The round wall of an outdoor oil transformer's tank stands on a flat floor and must pass a core frame 643 mm across. By azimuth (anticlockwise from front) and height over that floor, it takes 88.9 mm radiator pipes, up to 1% oversize, at ±52.5° and 180°, 183.2 and 913.2 mm; a 61° x 146 mm bushing plate at 0°/891.2; a 60 mm switch seat at -150°/882.2; a 25.4 mm relief boss at 0°/1,049.2; 34.9 mm oil ports at -130°/28.2 and -150°/1,049.2; and 20 mm earth bosses at 0°/743.2, -150°/93.2 and 155°/1,043.2. A gasket of 660 mm bore, 9.5 thick, rests at 1,108.5 on an outside hoop, and is squeezed 20% when the cover lands on the wall; gas reaches 69 kPa, the upper hanger's 44° x 240 mm pad at 135°/863.2 pulls with 12.4 kN up and 8.5 outward (factor of five on breaking), for 400 yearly.

The wall has to hold oil, carry the hung unit and end at the height that sets the gasket. I cut all openings in flat 3.42 mm S355, then roll it and butt weld one seam.

The outside is 660 mm, to fit the gasket. The bore of 653.2 leaves 5 mm round the frame. The height is 1,108.5 + 0.8 x 9.5 = 1,116.1 mm, so the cover stops on the edge at 20% squeeze.

Pressure asks little: 0.069 x 328 / 3.42 = 6.6 MPa. The hanger's pull bends the wall locally; I estimate 80 MPa there, a factor of 5.9 on 470 MPa, still to be tested.

Rolling narrows a hole by about 0.5% at the inside face. Each round hole therefore gets 0.3 mm of play plus that loss. The radiator holes are 90.6 mm across in the rolled wall, for pipe of up to 89.8. In the flat they are cut 90.9 mm wide along the girth, as the curve takes another 0.3 mm. Their centres lie 0.7 mm high, as the pipe lies low in its hole.

The part in build123d (millimetres):

```python
"""Tank shell, its foot on z = 0; sizes named _Z, and the heights of bosses and ports, run from the skid's underside, FLOOR_Z lower."""

import math
from build123d import *

UP = (Align.CENTER, Align.CENTER, Align.MIN)
CUT = Mode.SUBTRACT
SIDES = (-1, 1)
SQUEEZE = 0.2  # share of a flat gasket's thickness
SKID_H = 88.9
TANK_R = 330
WALL = 3.42
FLOOR_T = 7.94
FLOOR_Z = SKID_H + FLOOR_T
RIM_Z, RIM_D = 1199, 12.7
INSERT_ARC, INSERT_H = 61, 146  # degrees and height of the non-magnetic plate round both LV bushings
WELD_GAP = 0.3  # the least play on the diameter, round what is welded into the wall
ROLL_CLOSES = (TANK_R - WALL) / (TANK_R - WALL / 2)  # what is left of a hole's width at the inside face, once the wall is rolled
EARTH_PILOT_D = 20
LV_EARTH = (0, 840)  # azimuth, height
TANK_EARTH, COVER_BOND = (-150, 190), (155, 1140)
EARTH_BOSSES = (LV_EARTH, TANK_EARTH, COVER_BOND)
OIL_PORTS = ((-130, 125), (-150, 1146))  # drain and filler
PORT_D = 34.9
BANK_AZ = (-52.5, 52.5, 180)
PANEL_Z = 645
HEADER_D = 88.9
HEADER_PITCH = 730
HEADER_MOST = 1.01 * HEADER_D  # pipe at the top of its tolerance
HEADER_Z = [PANEL_Z + side * HEADER_PITCH / 2 for side in SIDES]
RIM_GASKET = (2 * TANK_R, 679, 9.5)  # bore, outside, thickness; hugs the wall's top, and is shut in by rim, flange and skirt
COVER_Z = RIM_Z + RIM_D / 2 + RIM_GASKET[2] * (1 - SQUEEZE)  # underside of the flange
SHELL_H = COVER_Z - FLOOR_Z  # the flange stops on the wall's edge, which ends the squeeze
LV_Z = 988
RELIEF_Z = 1146
RELIEF_BOSS_D = 25.4
TAP_AZ = -150
TAP_Z = 979
TAP_SEAT_D = 60


def on_wall(azimuth, z, at=0):
    """A frame on the tank's wall: z points outward, y up."""
    return Pos(0, 0, z) * Rot(0, 0, azimuth) * Rot(90, 0, 0) * Pos(0, 0, at)


def wall_hole(azimuth, z, d):
    """It keeps its play at the inside face of the rolled wall, round the thickest pipe too; what is welded in lies low in it."""
    hole = math.ceil(10 * ((HEADER_MOST if d == HEADER_D else d) + WELD_GAP) / ROLL_CLOSES) / 10
    return azimuth, z + (hole - d - WELD_GAP) / 2, hole


WALL_FITTINGS = [*((azimuth, z, HEADER_D) for azimuth in BANK_AZ for z in HEADER_Z), *((*port, PORT_D) for port in OIL_PORTS),
                 *((*boss, EARTH_PILOT_D) for boss in EARTH_BOSSES), (0, RELIEF_Z, RELIEF_BOSS_D), (TAP_AZ, TAP_Z, TAP_SEAT_D)]
WALL_HOLES = [wall_hole(*fitting) for fitting in WALL_FITTINGS]


def wall_sector(arc, height, inside, outside):
    """Part of a ring about the y axis, astride +z."""
    with BuildPart() as sector:
        with BuildSketch(Plane.ZY.rotated((0, -arc / 2, 0))):
            with Locations(((inside + outside) / 2, 0)):
                Rectangle(outside - inside, height)
        revolve(axis=Axis.Y, revolution_arc=arc)
    return sector.part


with BuildPart() as shell:
    Cylinder(TANK_R, SHELL_H, align=UP)
    Hole(TANK_R - WALL)
    add(on_wall(0, LV_Z - FLOOR_Z) * wall_sector(INSERT_ARC, INSERT_H, TANK_R - 2 * WALL, TANK_R + WALL), mode=CUT)
    for azimuth, z, d in WALL_HOLES:
        with Locations(on_wall(azimuth, z - FLOOR_Z, TANK_R)):
            Cylinder(d / 2, d, mode=CUT)

result = shell.part
```
